Please design the seal between a robot's body and its removable deck. It has to keep splashing water and dust out, and survive the deck being taken off for service.

All sizes are from the middle of the hatch. The hatch in the body's top is 474 x 296 mm; at each corner a piece of 51 x 30 mm is left standing, and its corners have 8 mm radii. The flat rim round it reaches 252 mm to front and rear and 165 mm to each side. The deck covers 508 x 330 mm.

Four studs carry hard spacers, 12 mm in diameter, which hold the deck 4 mm above the rim. They stand at x = ±206, y = ±140, except that the right rear one is at x = 216. Temperatures run from -10 to 40 °C. Yearly need: 5.

The rim is painted, welded sheet and not truly flat, so the seal must be soft and thick. I use closed-cell foam, which doesn't soak up water, 6 mm thick. The spacers stop the deck at 4 mm, which squeezes the foam by a third however hard the knobs are turned.

The frame is cut in one piece by laser, with no joints to leak. It measures 496 x 318 mm outside with 21 mm corners, and its inside follows the hatch. That leaves 11 mm along the straight sides and keeps the foam 6 mm inside the deck's edge, where tools and hands don't catch it.

The studs pass through the wide corners. The 12 mm holes fit round the spacers and have at least 13 mm of foam on every side, so water that runs down a stud is still outside the hatch.

The part in CadQuery (millimetres):

```python
"""Deck gasket."""

import cadquery as cq

TOP_Z = 273
HATCH, HATCH_CORNER, SEAL_WIDTH = (474, 296), (186, 118), 11  # overall size, inner corner of each piece left standing, width of the foam along the straight sides
DECK_R = 25
DECK_Z = 277
DECK_FOAM = 6
DECK_SPACER = (6.4, 12, DECK_Z - TOP_Z)  # on each stud, so that the foam is squeezed by a third
KNOBS = (412, 280)
KNOB_SHIFT = 10  # of the right rear one, so that the deck fits one way round only


def corners_of(width, height):
    return [(x * width / 2, y * height / 2) for y in (-1, 1) for x in (-1, 1)]


KNOB_PLACES = [(x + KNOB_SHIFT * (x > 0 and y > 0), y) for x, y in corners_of(*KNOBS)]


def hatch():
    (x, y), (cx, cy) = (HATCH[0] / 2, HATCH[1] / 2), HATCH_CORNER
    quarter = [(x, cy), (cx, cy), (cx, y)]
    half = quarter + [(-a, b) for a, b in quarter[::-1]]
    points = half + [(-a, -b) for a, b in half]
    return cq.Workplane("XY").polyline(points).close().extrude(DECK_FOAM).edges("|Z").fillet(8)


gasket = (
    cq.Workplane("XY")
    .box(HATCH[0] + 2 * SEAL_WIDTH, HATCH[1] + 2 * SEAL_WIDTH, DECK_FOAM, centered=(True, True, False))
    .edges("|Z")
    .fillet(DECK_R - 4)
    .cut(hatch())
    .faces(">Z")
    .workplane(origin=(0, 0, DECK_FOAM))
    .pushPoints(KNOB_PLACES)
    .hole(DECK_SPACER[1])
)

result = gasket
```
